- Clamps an actuator's yoke onto a valve and comes off again for service.
- Datum: the top of the yoke's foot, a flat face with a 71.6 mm bore.
- The valve's neck stands up through that bore, threaded 71.4 mm, 16 threads per inch, from 3 mm below the datum to 17 mm above it.
- It must pass down over a fitted gland 67 mm across.
- The seat is milled 108 mm wide between the yoke's legs.
- It is tightened in place from the side, with little room for a spanner.
- Load: 21.7 kN upward from the yoke, if the valve sticks open without air.
- Used outdoors; 200 a year.

A spanner has no room between the legs, so the ring has six lugs that can be struck round with a hammer and drift. The lugs reach 96 mm across, inside the 108 mm seat, and start 2 mm above the foot so that they don't rub on it.

The ring is 15 mm high and stays 2 mm below the end of the neck. Its thread crests measure 69.7 mm and pass over the 67 mm gland. The lower face, 85 mm across, bears on 1,650 mm² of the foot: 21,700 / 1,650 = 13 MPa. Mild steel S235 is enough at that load, with zinc plating against weather.

It is turned and threaded from bar, and the gaps between the lugs are then milled through with 4 mm corners.

The model, in CadQuery:

```python
"""Lock ring."""

from math import atan2, degrees, radians, sin
import cadquery as cq

EDGE = 1  # usual chamfer
MOUNT_D = 71.4
LOCK_D = 87
LOCK_LUG_D = 96
LOCK_LUG_W = 24
LOCK_LUGS = 6
LOCK_H = 15
LOCK_FACE = 2
LUG_R = 4


def lock_ring_blank():
    return (
        cq.Workplane("XZ")
        .moveTo(MOUNT_D / 2, 0)
        .lineTo(LOCK_D / 2 - 1, 0)
        .lineTo(LOCK_D / 2 - 1, LOCK_FACE)
        .lineTo(LOCK_LUG_D / 2, LOCK_FACE)
        .lineTo(LOCK_LUG_D / 2, LOCK_H - EDGE / 2)
        .lineTo(LOCK_LUG_D / 2 - EDGE / 2, LOCK_H)
        .lineTo(MOUNT_D / 2, LOCK_H)
        .close()
        .revolve(360, (0, 0), (0, 1))
    )


def lug_gaps():
    """The gaps between the hammer lugs, the first on the x axis."""
    half = 180 / LOCK_LUGS - degrees(atan2(LOCK_LUG_W, LOCK_LUG_D))
    width = LOCK_LUG_D * sin(radians(half))
    return (
        cq.Workplane("XY")
        .polarArray(LOCK_D / 2 + width / 2, 0, 360, LOCK_LUGS)
        .rect(width, width)
        .extrude(LOCK_H)
        .edges("|Z")
        .fillet(LUG_R)
    )


result = lock_ring_blank().cut(lug_gaps())
```
